This piece is the contact surface between a tile and the folding arm that supports it beside a tile cutter's bed.

- The arm's top is flat and painted, with round ends: 291 mm long and 27 mm wide overall.
- Two holes open in that surface on its centre line, 12.5 and 9 mm across, one near each end. They should be covered.
- The arm's top lies 3 mm below the plane of the cutter's bed, and the tile must rest level on both.
- Load: up to 180 N of tile. The tile should not creep while it is scored, and fine grit should not tilt it.
- Fixed with glue. The arm folds close along the base, so nothing may overhang its edge.
- Rain, sun and cement dust; 40,000 a year.

Grip on glaze and outdoor use suggest EPDM, compression-moulded because the surface is textured.

The pad is a strip with round ends, 290.5 x 26.5 mm, so it stays just inside the arm's edge. It runs unbroken over both holes and keeps dirt out of them.

The solid sheet is 2.3 mm thick. On it stands a field of low pyramids at 5 mm pitch, 0.7 mm high, whose tips reach the 3 mm that brings the tile level with the bed. Fine grit falls between them and does not lift the tile.

The pattern is a plain rectangle, 270 x 20 mm, that fits within the round ends. The rim outside it stays low and smooth, with no half pyramids to tear off.

The model, in CadQuery:

```python
"""Arm pad."""

import cadquery as cq

PAD_PITCH = 5
PAD_RELIEF = 0.7
ARM_L = 264
ARM_W = 28
ARM_PAD_T = 3


def serration(length, t, pitch):
    teeth = int((length - 2) / pitch)
    crests = [((teeth - k) * pitch / 2, t - PAD_RELIEF * (1 - k % 2)) for k in range(2 * teeth + 1)]
    return [(-length / 2, 0), (length / 2, 0), (length / 2, t - PAD_RELIEF), *crests, (-length / 2, t - PAD_RELIEF)]


def textured_mat(length, width, t, pitch):
    """A rubber mat with a face of low pyramids."""
    along = cq.Workplane("XZ").polyline(serration(length, t, pitch)).close().extrude(width / 2, both=True)
    across = cq.Workplane("YZ").polyline(serration(width, t, pitch)).close().extrude(length / 2, both=True)
    return along.intersect(across)


pad = (
    cq.Workplane("XY")
    .slot2D(ARM_L + ARM_W - 1.5, ARM_W - 1.5)
    .extrude(ARM_PAD_T - PAD_RELIEF)
    .union(textured_mat(ARM_L + 12, ARM_W - 6, ARM_PAD_T, PAD_PITCH))
)

result = pad
```
